- Job: carries the fender and the wheel cover on a floor robot's right side, so that they come off together.
- Datum: drive axle line, centre plane, floor. All widths are to the right.
- It stands on a floor plate, top 188 high, whose edge is 278 out. M6 screws come up through it at 228 out, 385 ahead, and 269 out, 88 ahead.
- The covers' bosses end 294 out. Screws of 4.2 mm enter them from inside, at (ahead, high): 345, 250; 240, 265; 135, 245; 58, 180; and 5 behind the axle, 100.
- The tyre, 200 mm in diameter, turns with its outer face at 258.
- Load: a hand pushing inward on either cover with 100 N.
- Splashes from the floor. 1,000 a year.

The screws lie in two planes, one level and one upright, so a single fold joins them. The part is 5 mm S235, laser-cut, bent once and powder-coated. At that thickness the foot is tapped M6 directly, with five turns of thread, and needs no nuts above the floor plate.

The fold runs only from 338 to 152 mm ahead of the axle. Beyond it the foot reaches on to its two screws, and the upright wall continues as an arm that drops to 82 mm above the floor for the last two cover screws. The arm passes 31 mm outside the tyre.

The wheel cover's lower rear edge is the worst place to push. It reaches 61 mm past the lowest screw and lies 178 mm beyond the arm's narrowest section, which is 27 mm wide, so 100 N gives 17.8 N m on 113 mm³: 158 MPa, two thirds of the yield strength. The five cover holes are 4.5 mm, clear of the 4.2 mm screws.

The model, in build123d:

```python
"""Sill right."""

import math
from functools import cache
from build123d import *

WAIST = -165  # y of the widest line, and of the seam between front shell and shoulder
BODY = ((100, 308, -586, 212, 2.1, 4.5, 2.7),  # z, half width, front, rear, fullness of the nose, the cheeks and the back
        (420, 283, -571, 232, 2.2, 3.45, 2.7),
        (740, 243, -499, 198, 2.55, 2.55, 2.35),
        (1060, 210, -335, 120, 2.15, 2.15, 2.25))
STAY_INSET = 10.5
STAY_Z = (628, 660, 870)
ROOF_ANGLE = 37  # roof of the recess, from level
FLOOR_EYE, FLOOR_EYE_BACK = (-492, 712), 34  # y, z of the window in that roof; how far behind it the camera is screwed on
HOUSING_Z = (35, 166)
CONSOLE_AT, CONSOLE_TILT = (0, -148, 1008), 9.5
TOP_PLATE_Z = -122  # below the console's top
PILLAR = 90
LEG_Y = 140
FLANGE_T = 10
WHEEL_FLANGE_X = 174
CASTOR_H = 100
PLATE = 6
BASE_Z, BASE_T, CASTOR_T = 180, 8, 5
FLOOR = BASE_Z + BASE_T
SHEET, THIN, SILL_T, HANGER_T = 4, 3, 5, 5  # a sheet that is tapped M4 is 4 thick
SIDE_X = 180
SHELF_Z = 609
OUTRIGGER = 90
MAST_Y = -433
SHOULDER_Y = 88
SERVICE_Y = 225
SILL_X, SILL_FOLD, SILL_SCREWS = 294, (-338, -152), ((228, -385), (269, -88))  # screwed from below, clear of the wheel and of the guard round the polishing pad
FENDER_SCREWS = ((-345, 250), (-240, 265), (-135, 245))
WHEEL_COVER_SCREWS = ((-58, 180), (5, 100))
PAN_T = 1.5
PAN_FLANGE = -102
PAN_Y = (-84, -44, 60, 109.5)
PAN_POST = 135
CARRIER_Y = (-503, -393)
CARRIER_Z = 290
SHELF_Y = (-474, 75)
DOOR_EAR_X = 72
LEAF_Y = -548
LEAF_WEB = 30
SLEEVE = (6.6, 12, 18)
HANGER_TOP = BASE_Z - SLEEVE[2]
HANGER_X = 125
ROLLER_AT = (257, 42)
TANK = (200, 100, 150)
STRAP_T = 1.5
STRAP_FEET = 122
STRAP_GROOVE = 3
CLEAR = {3: 3.4, 4: 4.5, 5: 5.5, 6: 6.6, 8: 9}
CONSOLE = Plane(CONSOLE_AT, x_dir=(1, 0, 0), z_dir=(0, -math.sin(math.radians(CONSOLE_TILT)), math.cos(math.radians(CONSOLE_TILT))))


@cache
def through(table, u):
    """The other columns of a table at u, on the curve through its rows, which runs on straight past the ends."""
    curve = lambda u: [sum(r[c] * math.prod((u - o[0]) / (r[0] - o[0]) for o in table if o is not r) for r in table) for c in range(1, len(table[0]))]
    end = min(max(u, table[0][0]), table[-1][0])
    return [v + (w - v) * (u - end) for v, w in zip(curve(end), curve(end + 1))] if u != end else curve(u)


def side_x(y, z):
    half, front, rear, p, q, n = through(BODY, z)
    return half * (1 - ((y - WAIST) / (rear - WAIST)) ** n) ** (1 / n) if y > WAIST else half * (1 - ((y - WAIST) / (front - WAIST)) ** q) ** (1 / p)


def stay_x(z):
    """The middle of the seam stay, which runs straight from its knee to its head."""
    _, knee, head = STAY_Z
    return side_x(WAIST, knee) + (side_x(WAIST, head) - side_x(WAIST, knee)) * (z - knee) / (head - knee) - STAY_INSET


def corner(before, at, after):
    """The arc that rounds a corner (u, v, radius), as a function: its point at t, from 0 to 1, with the outline grown by grow."""
    a, b = math.atan2(at[1] - before[1], at[0] - before[0]), math.atan2(after[1] - at[1], after[0] - at[0])
    sweep = (b - a + math.pi) % (2 * math.pi) - math.pi
    radius = at[2] if len(at) > 2 else 0
    back = radius * math.tan(abs(sweep) / 2)
    start = (at[0] - back * math.cos(a), at[1] - back * math.sin(a))
    radius = math.copysign(radius, sweep)
    return lambda t, grow=0.0: (start[0] - radius * math.sin(a) + (radius + grow) * math.sin(a + sweep * t), start[1] + radius * math.cos(a) - (radius + grow) * math.cos(a + sweep * t))


def arcs(corners):
    return [corner(corners[k - 1], c, corners[(k + 1) % len(corners)]) for k, c in enumerate(corners)]


def outline(corners):
    """A face within corners (u, v) or (u, v, radius)."""
    edges, bends = [], arcs(corners)
    for arc, following in zip(bends, bends[1:] + bends[:1]):
        if math.dist(arc(0), arc(1)) > 1e-6:
            edges.append(Edge.make_three_point_arc(arc(0), arc(0.5), arc(1)))
        if math.dist(arc(1), following(0)) > 1e-6:
            edges.append(Edge.make_line(arc(1), following(0)))
    face = Face(Wire(edges))
    return face if face.normal_at().Z > 0 else -face


def peg(at, way, d, length, draft=0.0):
    """A round post or hole from a point, wider by its draft as it goes."""
    plane = Plane(at, z_dir=way)
    return Solid.make_cone(d / 2, d / 2 + length * math.tan(math.radians(draft)), length, plane) if draft else Solid.make_cylinder(d / 2, length, plane)


def floor_eye():
    """The plane of the window in the recess's roof; its z points into the robot."""
    a = math.radians(ROOF_ANGLE)
    return Plane((0, *FLOOR_EYE), x_dir=(1, 0, 0), z_dir=(0, math.sin(a), math.cos(a)))


def strip(line, t, r):
    """The section of a sheet that is bent along a middle line, with inside radius r."""
    sides = ([], [])
    for k, p in enumerate(line):
        ways = [math.atan2(b[1] - a[1], b[0] - a[0]) for a, b in zip(line[max(k - 1, 0):], line[max(k - 1, 0) + 1:k + 2])]
        turn = (ways[-1] - ways[0] + math.pi) % (2 * math.pi) - math.pi
        for side, out in zip((1, -1), sides):
            reach, way = side * t / 2 / math.cos(turn / 2), ways[0] + turn / 2
            out.append((p[0] - reach * math.sin(way), p[1] + reach * math.cos(way), (r + t * (side * turn < 0)) * (len(ways) > 1)))
    return outline(sides[1] + sides[0][::-1])


def in_side_view(local):
    p = CONSOLE.from_local_coords(local)
    return p.Y, p.Z


def on_top_plate(y, lift):
    """y and z of a point that lies so far over the top plate's upper face."""
    y0, z0 = in_side_view((0, 0, TOP_PLATE_Z + lift))
    return y, z0 + (y - y0) * math.tan(math.radians(CONSOLE_TILT))


H = SHEET / 2
SHELF_TOP = SHELF_Z + SHEET
LEAF_X = DOOR_EAR_X + PLATE + 0.5
EYE_BACK = [floor_eye().from_local_coords((0, v, FLOOR_EYE_BACK + H)) for v in (-13, 0)]
EYE_KNEE = EYE_BACK[1].Z - (MAST_Y - H - EYE_BACK[1].Y) * math.tan(math.radians(ROOF_ANGLE))
TANK_TOP, STRAP_X = CARRIER_Z + TANK[2], TANK[0] / 2 - STRAP_GROOVE + STRAP_T / 2 + 0.5
BENT = {
    "wheel_bracket": (Plane.XZ, ((WHEEL_FLANGE_X + FLANGE_T + PLATE / 2, 42), (WHEEL_FLANGE_X + FLANGE_T + PLATE / 2, BASE_Z - PLATE / 2), (90, BASE_Z - PLATE / 2)), PLATE, 8),
    "castor_bracket": (Plane.XZ, ((-66, BASE_Z), (-66, CASTOR_H + CASTOR_T / 2), (66, CASTOR_H + CASTOR_T / 2), (66, BASE_Z)), CASTOR_T, 6),
    "sill": (Plane.XZ, ((215, FLOOR + SILL_T / 2), (SILL_X - SILL_T / 2, FLOOR + SILL_T / 2), (SILL_X - SILL_T / 2, 285)), SILL_T, SILL_T),
    "shelf": (Plane.YZ, ((SHELF_Y[1], SHELF_Z + H), (SHELF_Y[0] + H, SHELF_Z + H), (SHELF_Y[0] + H, 648)), SHEET, SHEET),
    "top_plate": (Plane.YZ, (in_side_view((0, -190, TOP_PLATE_Z - H)), on_top_plate(SHOULDER_Y - H, -H), (SHOULDER_Y - H, 964)), SHEET, SHEET),
    "console_leg": (Plane.YZ, (*(in_side_view((0, y, z)) for y, z in ((LEG_Y - 30, TOP_PLATE_Z + PILLAR - H), (LEG_Y, TOP_PLATE_Z + PILLAR - H), (LEG_Y, TOP_PLATE_Z + H))),
                               on_top_plate(SHOULDER_Y - SHEET - H, H), (SHOULDER_Y - SHEET - H, 964)), SHEET, SHEET),
    "door_leaf": (Plane.XY, tuple((side * (LEAF_X + THIN / 2), y) for side, run in ((-1, 1), (1, -1)) for y in (LEAF_Y + LEAF_WEB, LEAF_Y + THIN / 2)[::run]), THIN, THIN),
    "carrier": (Plane.YZ, ((-345, FLOOR + H), (CARRIER_Y[1] + H, FLOOR + H), (CARRIER_Y[1] + H, CARRIER_Z - H), (CARRIER_Y[0] + H, CARRIER_Z - H), (CARRIER_Y[0] + H, 228)), SHEET, SHEET),
    "mast": (Plane.YZ, ((-388, SHELF_TOP + H), (MAST_Y + H, SHELF_TOP + H), (MAST_Y + H, 814)), SHEET, SHEET),
    "eye_bracket": (Plane.YZ, ((MAST_Y - H, 675), (MAST_Y - H, EYE_KNEE), (EYE_BACK[0].Y, EYE_BACK[0].Z)), SHEET, SHEET),
    "service_panel": (Plane.YZ, ((163, FLOOR + H), (SERVICE_Y + H, FLOOR + H), (SERVICE_Y + H, 294)), SHEET, SHEET),
    "mop_hanger": (Plane.XZ, tuple((side * (HANGER_X - HANGER_T / 2), z) for side, run in ((-1, 1), (1, -1)) for z in (ROLLER_AT[1] - 12, HANGER_TOP - HANGER_T / 2)[::run]), HANGER_T, HANGER_T),
    "outrigger": (Plane.XZ, ((0, -20), (OUTRIGGER - H, -20), (OUTRIGGER - H, 8)), SHEET, SHEET),
    "seam_stay": (Plane.XZ, ((SIDE_X, STAY_Z[0]), (SIDE_X + 25, STAY_Z[0]), *((stay_x(z), z) for z in STAY_Z[1:]), (SIDE_X, STAY_Z[2])), THIN, THIN),
    "belly_pan": (Plane.YZ, ((PAN_FLANGE, BASE_Z - PAN_T / 2), (PAN_Y[0], BASE_Z - PAN_T / 2), (PAN_Y[0], 110), *((y, BASE_Z - PAN_POST - PAN_T / 2) for y in PAN_Y[1:3]), (PAN_Y[3], 80), (PAN_Y[3], HOUSING_Z[1])), PAN_T, 2),
    "tank_strap": (Plane.XZ, tuple((side * x, z + STRAP_T / 2) for side, run in ((-1, 1), (1, -1)) for x, z in ((STRAP_FEET + 11, CARRIER_Z), (STRAP_X, CARRIER_Z), (STRAP_X, TANK_TOP - STRAP_GROOVE))[::run]), STRAP_T, 2),
}


def bent(name, start, end):
    """A bent sheet between two coordinates across its section."""
    plane, line, t, r = BENT[name]
    way = Vector(*map(abs, plane.z_dir))
    return Solid.extrude(Pos(way * start) * (plane * strip(line, t, r)), way * (end - start))


def drill(places, d, way, depth=8):
    """Holes through a sheet, round points of its face."""
    return [peg(Vector(*p) - Vector(*way) * depth, way, d, 2 * depth) for p in places]


X = (1, 0, 0)
Z = (0, 0, 1)


@cache
def make_sill_left():
    (y0, y1), (front, rear), inner = SILL_FOLD, [y for _, y in SILL_SCREWS], BENT["sill"][1][0][0]
    web = FLOOR + 2 * SILL_T + 3
    with BuildPart() as sill:
        add(bent("sill", y0, y1))
        with BuildSketch(Plane.YZ.offset(SILL_X - SILL_T)):
            add(outline([(-362, web, 4), (y1 + 8, web, 3), (rear + 17, FLOOR + 1, 5), (rear + 17, 160, 10), (-14, 82, 10), (22, 82, 10), (22, 140, 15), (y1 + 12, 285, 15), (y0 - 2, 285), (-362, 262, 10)]))
        extrude(amount=SILL_T)
        add(drill([(SILL_X, y, z) for y, z in FENDER_SCREWS + WHEEL_COVER_SCREWS], CLEAR[4], X), mode=Mode.SUBTRACT)
        with BuildSketch(Plane.XY.offset(FLOOR)):  # the foot reaches out to its screws
            add(outline([(inner, front - 12, 5), (inner + 28, front - 12, 5), (280, y0), (280, rear + 11, 5), (255, rear + 11, 5), (inner, y1)]))
        extrude(amount=SILL_T)
        add(drill([(x, y, FLOOR) for x, y in SILL_SCREWS], 6, Z), mode=Mode.SUBTRACT)
    return sill.part


with BuildPart() as sill:
    add(make_sill_left().mirror(Plane.YZ))

result = sill.part
```
